- Connects a gearmotor's shaft to a track sprocket made of two toothed discs.
- Datum: the motor's mounting face, distances outward along the shaft.
- Shaft: 4 mm across, ending at 14.5 mm. From 4.5 mm on it has a flat, 3.5 mm over the flat.
- Motor plate: outer face at 3 mm. Two screw heads, 5.5 mm across, stand on it to 6 mm, centred 8.5 mm from the axis.
- Inner disc: from 13.5 to 15.5 mm; its centre hole will be cut to suit the hub.
- Outer disc: inner face at 43.5 mm, 2 mm thick, with a 4.5 mm centre hole.
- Three screwed spacers, centred 10 mm from the axis, join the discs. Their screw heads, 5.5 mm across, stand on the inner disc's motor side, back to 10.5 mm.
- The track's inner edge is at 12.5 mm; a key can reach in between it and the plate.
- Torque: up to 0.34 N m, both directions. The sprocket must come off for motor repairs.
- 4,000 a year.

The motor's screw heads leave a radius of 5.75 mm beside the shaft, so the hub is turned from 10 mm bar. It starts 4 mm from the motor's face and ends on the outer disc: 39.5 mm long.

The bore, 4 mm and 12 mm deep, takes 10.5 mm of shaft. Two M3 set screws, 5 mm from the hub's end, sit in the gap that a key can reach. One bears on the shaft's flat and carries torque; the other, a quarter turn on, steadies the fit.

An M4 thread in the far end clamps the outer disc. Torque shouldn't hang on that screw's friction, so a flat is milled 4 mm from the axis, from just before the inner disc to the end. A matching D hole then drives that disc, and through the spacers the outer one: 0.34 N m at the flat's edge, 3 mm out, is about 113 N. Aluminium 6061 machines quickly and keeps the overhung mass low.

The model, in OpenSCAD:

```openscad
// Hub. The motor's shaft enters at z = 0; the first set screw and the flat look toward +x.

$fn = 96;
eps = 0.01;

M3 = 3;
M4 = 4;
TAP_DRILL = [[M3, 2.5], [M4, 3.3]];
DRILL_POINT = 118;
REAM_STOCK = 0.1;
LEAD_IN = 0.3;
END_CHAMFER = 0.4;
WHEEL_Y = 70.5;
SPROCKET_GAP = 28;
FRAME_W = 136;
SHEET_T = 3;
BRACKET_W = 31;
BRACKET_WALLS = [SHEET_T, 4];
BRACKET_Y = FRAME_W / 2 - BRACKET_W;
PLATE_Y = BRACKET_Y + BRACKET_WALLS[1];
SHAFT_D = 4;
HUB_D = 10;
HUB_Y = PLATE_Y + SHEET_T + 1;
HUB_L = WHEEL_Y + SPROCKET_GAP / 2 - HUB_Y;
HUB_BORE_L = 12;
HUB_BORE_DRILL = 13;
HUB_THREAD = 15.5;
HUB_DRILL = 18;
SET_SCREW_Z = 5;
SET_SCREWS = [0, 90];  // their angles
HUB_FLAT = 4;  // drives the inner toothed disc
HUB_FLAT_FROM = 9;


// The room of a blind tapped hole that runs down from z = 0: lead-in, thread, core hole and drill point.
module tapped(d, lead_in, thread, drilled) {
    core = lookup(d, TAP_DRILL) / 2;
    rotate_extrude()
        polygon([
            [0, eps],
            [d / 2 + lead_in + eps, eps],
            [d / 2, -lead_in],
            [d / 2, -thread],
            [core, -thread],
            [core, -drilled],
            [0, -drilled - core / tan(DRILL_POINT / 2)]
        ]);
}

// H7 bore for the 4 mm motor shaft
module bore() {
    r = SHAFT_D / 2;
    drill = r - REAM_STOCK;
    rotate_extrude()
        polygon([
            [0, -eps],
            [r + LEAD_IN + eps, -eps],
            [r, LEAD_IN],
            [r, HUB_BORE_L],
            [drill, HUB_BORE_L],
            [drill, HUB_BORE_DRILL],
            [0, HUB_BORE_DRILL + drill / tan(DRILL_POINT / 2)]
        ]);
}

module blank() {
    r = HUB_D / 2;
    rotate_extrude()
        polygon([
            [0, 0],
            [r - END_CHAMFER, 0],
            [r, END_CHAMFER],
            [r, HUB_L - END_CHAMFER],
            [r - END_CHAMFER, HUB_L],
            [0, HUB_L]
        ]);
}

difference() {
    blank();
    bore();
    translate([0, 0, HUB_L])
        tapped(M4, LEAD_IN, HUB_THREAD, HUB_DRILL);
    for (angle = SET_SCREWS)
        translate([0, 0, SET_SCREW_Z])
            rotate([0, 90, angle])
                cylinder(d = M3, h = HUB_D);
    translate([HUB_FLAT, -HUB_D / 2, HUB_FLAT_FROM])
        cube([HUB_D, HUB_D, HUB_L]);
}
```
